- Ties the lower ends of three leg struts to the column of a small folding stand.
- Datum: column axis, at the height of the strut pins. The column is a 25 mm tube that ends 13 mm below the datum; the collar must not hang past its end.
- Struts at 0°, 120° and 240°, each on a 4 mm rivet 26 mm from the axis. The strut's eye is 15 mm wide and 5 mm thick, on a bush 5.4 mm long.
- Each strut swings from 51° to 82° above horizontal.
- An M5 × 16 screw enters at 60°, at datum height, into a nut inside the tube. The nut's thread starts 10.8 mm from the axis.
- Each strut pulls with up to 50 N, outward and up.
- Indoors, in full view among bright drum hardware.
- Five a year.

The struts pull on this collar, so each one gets a fork that holds its rivet on both sides. The cheeks are 3.9 mm thick, and 50 N on a 4.1 mm hole through both is under 2 MPa. Stiffness and looks matter more than strength here.

I mill it from brass plate, which cuts cleanly and takes chrome well. At 18 mm high it stays 4 mm clear of the tube's end.

The slots are 5.6 mm wide, so the 5.4 mm bush drops in and the rivet can draw the cheeks onto it without pinching the strut. They run through the full height and end 15.7 mm from the axis. The strut's eye reaches in to 18.5 mm, so it can stand almost upright when folded, and 3 mm of wall is left round the 25.25 mm bore.

A flat pad 19 mm from the axis seats the M5 screw, which leaves nearly 8 mm of its thread in the nut.

The model, in FreeCAD:

```python
"""Lower collar."""

import FreeCAD as App
import Part
from FreeCAD import Vector
from math import cos, hypot, radians, sin

LEG_WAYS = (-18.5, 101.5, 221.5)
BACK_WAY = 41.5
HINGE_R = 26
STRIP_W = 15
LUG_GAP = 5.4
FORK_T = 4
FORK_PLAY = 0.2
LUG_R = 33
LUG_ROUND = 6
RIVET_HOLE = 4.1
COLLAR_R, COLLAR_H, COLLAR_BORE, COLLAR_FILLET = 17, 18, 25.25, 3
PAD_W = 9
PAD_R = 19
LEAD_IN = 0.5
FORK_W = LUG_GAP + 2 * FORK_T
CLEAR = {3: 3.4, 4: 4.5, 5: 5.5, 8: 8.2}
UP, DOWN = Vector(0, 0, 1), Vector(0, 0, -1)


def polar(r, angle, z=0):
    return Vector(r * cos(radians(angle)), r * sin(radians(angle)), z)


def drill(shape, at, along, d, depth):
    return shape.cut(Part.makeCylinder(d / 2, depth, at, along))


def lead_in(shape, at, along, d, width=LEAD_IN):
    return shape.cut(Part.makeCone(d / 2 + width, d / 2, width, at, along))


def on_circle(shape, r):
    """The upright edges in which the shape's cylinder of that radius ends."""
    return [e for e in shape.Edges if abs(hypot(e.CenterOfMass.x, e.CenterOfMass.y) - r) < 1e-4]


def arm(reach, width, angle):
    box = Part.makeBox(reach, width, COLLAR_H, Vector(0, -width / 2, -COLLAR_H / 2))
    return box.rotated(Vector(0, 0, 0), UP, angle)


def collar_body(lug_w, bosses):
    body = Part.makeCylinder(COLLAR_R, COLLAR_H, Vector(0, 0, -COLLAR_H / 2))
    arms = [arm(LUG_R, lug_w, a) for a in (0, 120, 240)]
    for way, width, reach in bosses:
        arms.append(arm(reach, width, way - LEG_WAYS[0]))
    body = body.multiFuse(arms).removeSplitter()
    return body.makeFillet(COLLAR_FILLET, on_circle(body, COLLAR_R))


def lug_ends(collar):
    return [
        e for e in collar.Edges
        if abs(e.CenterOfMass.z) > COLLAR_H / 2 - 0.01
        and hypot(e.CenterOfMass.x, e.CenterOfMass.y) > LUG_R - 0.01
    ]


def bore_collar(collar):
    collar = drill(collar, Vector(0, 0, -COLLAR_H / 2), UP, COLLAR_BORE, COLLAR_H)
    collar = lead_in(collar, Vector(0, 0, COLLAR_H / 2), DOWN, COLLAR_BORE)
    return lead_in(collar, Vector(0, 0, -COLLAR_H / 2), UP, COLLAR_BORE)


def lug_holes(width):
    """Where each rivet enters a collar, and its way."""
    return [(polar(HINGE_R, a) + polar(width / 2, a - 90), polar(1, a + 90)) for a in (0, 120, 240)]


def fork_slot():
    """The round-ended gap in the lug on +x, open outwards."""
    r = (LUG_GAP + FORK_PLAY) / 2
    x0, x1, z = HINGE_R - STRIP_W / 2, LUG_R + 1, -COLLAR_H / 2
    low, high = Vector(x0, -r, z), Vector(x0, r, z)
    end = Part.Arc(high, Vector(x0 - r, 0, z), low).toShape()
    sides = Part.makePolygon([low, Vector(x1, -r, z), Vector(x1, r, z), high])
    return Part.Face(Part.Wire([end] + sides.Edges)).extrude(Vector(0, 0, COLLAR_H))


collar = collar_body(FORK_W, ((BACK_WAY, PAD_W, PAD_R),))
for a in (0, 120, 240):
    collar = collar.cut(fork_slot().rotated(Vector(0, 0, 0), UP, a))
collar = collar.makeFillet(LUG_ROUND, lug_ends(collar))
collar = bore_collar(collar)
for at, along in lug_holes(FORK_W):
    collar = drill(collar, at, along, RIVET_HOLE, FORK_W)
collar = drill(collar, Vector(0, 0, 0), polar(1, BACK_WAY - LEG_WAYS[0]), CLEAR[5], PAD_R)

result = collar
Part.show(result)
```
